Four of these seats carry the corners of a robot's cast base above the welded top plate of its stand, and together they must give one flat plane. Measured from the robot's vertical axis, with x out along the base's diagonal, two M24 bolts pass at x = 456.1, y = ±67.2 mm and clamp with about 130 kN each, and a locating pin with a 12 mm shank, 18 mm long, may stand at x = 473.8, y = 0. The base's corner ends in a 134 mm wide edge at x = 520 with sides running back at 45°, while a cable liner on the plate reaches out to x = 382 and stands 10 mm high with its screw heads; 1,200 seats a year.

Welding distorts a large plate, so the flat plane has to be made afterwards. Small raised seats leave little to mill, and S355 welds to the stand without trouble.

The seat is 12 mm thick when finished, which keeps the base 2 mm clear of the liner's screw heads. Its outline follows the base's corner: 520 mm out, 134 mm across the end, then back at 45° to a width of 274 mm. It starts at x = 390, 8 mm clear of the liner. That gives about 29,000 mm² under two bolts, so 260 kN presses with only 9 MPa.

The bolt holes are 28 mm, wide enough to forgive the pad's position when it is welded, since the threads are cut later through the pads. They let a pad lie up to 2 mm off, which the 12 mm pin hole can't forgive: the pin's shank goes on 6 mm into the plate. So the laser cuts this hole only as a 7 mm pilot, and where a pin stands it is milled true and reamed through pad and plate together, after welding and levelling. All four pads have it, although pins stand in only two, so one laser program serves every corner. Corners are rounded to 12 mm, which lets the weld run round without a stop.

The part in CadQuery (millimetres):

```python
"""Pedestal pad."""

import math
import cadquery as cq

LEAD_IN = 0.6
CLEAR = {3: 3.4, 4: 4.5, 5: 5.5, 6: 6.6, 8: 9, 10: 11, 12: 13.5, 16: 17.5, 24: 26}  # ISO 273 medium
SEAT_PAD_OUT, SEAT_PAD_W, SEAT_PAD_T = 520, 130, 12  # milled level after welding
BASE_BOLTS = [(sx * x, sy * y) for x, y in ((370, 275), (275, 370)) for sx in (1, -1) for sy in (1, -1)]
BASE_PINS = [(335, -335), (-335, 335)]
PIN_SHANK = (12, 18)


def polar(r, angle, x=0, y=0):
    return x + r * math.cos(math.radians(angle)), y + r * math.sin(math.radians(angle))


# x runs out along the base's diagonal
SEAT_PAD = [(SEAT_PAD_OUT - back, side * half) for side in (-1, 1) for back, half in [(0, 67), (70, 137), (SEAT_PAD_W, 137)][::side]]
SEAT_PAD_BOLTS = [polar(y, 45, *polar(x, -45)) for x, y in BASE_BOLTS if min(x, y) > 0]
SEAT_PAD_HOLE = (math.hypot(*BASE_PINS[0]), 0)


def make_pedestal_pad():
    return (
        cq.Workplane("XY")
        .polyline(SEAT_PAD).close()
        .extrude(SEAT_PAD_T)
        .edges("|Z").fillet(12)
        .faces(">Z").workplane(origin=(0, 0, 0))
        .pushPoints(SEAT_PAD_BOLTS)
        .hole(CLEAR[24] + 2)
        .faces(">Z").workplane(origin=(0, 0, 0))
        .pushPoints([SEAT_PAD_HOLE])
        .cskHole(PIN_SHANK[0], PIN_SHANK[0] + 2 * LEAD_IN, 90)
    )


result = make_pedestal_pad()
```
